- The seal between a manifold station and the valve, or blanking plate, screwed on top of it.
- The station's face has five round seats in a row, 7 mm apart. Each is 5.6 mm across and 1.2 mm deep, around a 3.6 mm air opening. A slot 1.1 mm wide and 1.2 mm deep links the seats.
- The valve's flat underside comes down onto the station's face, metal or plastic to plastic, and is held by two M2 screws.
- Neighbouring ports carry different pressures, so each must be sealed from the next: 0.7 MPa in use, 1.05 MPa on test.
- The seal must stay in place when a valve is lifted off, and must not narrow the openings.
- Filtered, dry compressed air; -10 to 50 °C.
- It is laid in by hand, 100,000 a year.

Five separate rings would be slow to lay and easy to lose, so I join them with webs into one nitrile moulding. The webs are 0.75 mm high in a 1.2 mm slot. They never touch the valve and take none of the screws' force.

Each ring is 1.5 mm high. The faces meet at 1.2 mm, so the seat sets the squeeze at 0.3 mm, or 20%, however hard the screws are turned.

The ring is 0.85 mm wide up to half its height, then tapers to a 0.25 mm crest. That gives a section of 1.05 mm² in a seat of 1.2 mm². A plain rectangle would have 1.28 mm², overfill the seat and bulge into the port.

The outside diameter is 5.7 mm in a 5.6 mm seat, which grips the gasket when a valve comes off. The 4.0 mm bore stays clear of the 3.6 mm opening. The mould parts at half height, away from both sealing faces.

CAD program (build123d, mm):

```python
"""Port gasket."""

from build123d import *

VALVE_Y = 34.7
PORT_PITCH = 7
PORT_SEAT_D = 5.6
PORT_Y = {number: VALVE_Y + k * PORT_PITCH for k, number in enumerate((3, 2, 1, 4, 5), -2)}
SEAL_W = 0.85
SEAL_H = 1.5
SEAL_CREST = 0.25


def turned(profile):
    with BuildPart() as form:
        with BuildSketch(Plane.XZ):
            Polygon(*profile, align=None)
        revolve(axis=Axis.Z)
    return form.part


r, lean = PORT_SEAT_D / 2 + 0.05, (SEAL_W - SEAL_CREST) / 2
with BuildPart() as seal:
    with GridLocations(0, PORT_PITCH, 1, len(PORT_Y) - 1):
        Box(SEAL_W, PORT_PITCH - 2 * r + SEAL_W, SEAL_H / 2, align=(Align.CENTER, Align.CENTER, Align.MIN))
    ring = turned([(r - SEAL_W, 0), (r, 0), (r, SEAL_H / 2), (r - lean, SEAL_H), (r - SEAL_W + lean, SEAL_H), (r - SEAL_W, SEAL_H / 2)])
    with GridLocations(0, PORT_PITCH, 1, len(PORT_Y)):
        add(ring)

result = seal.part
```
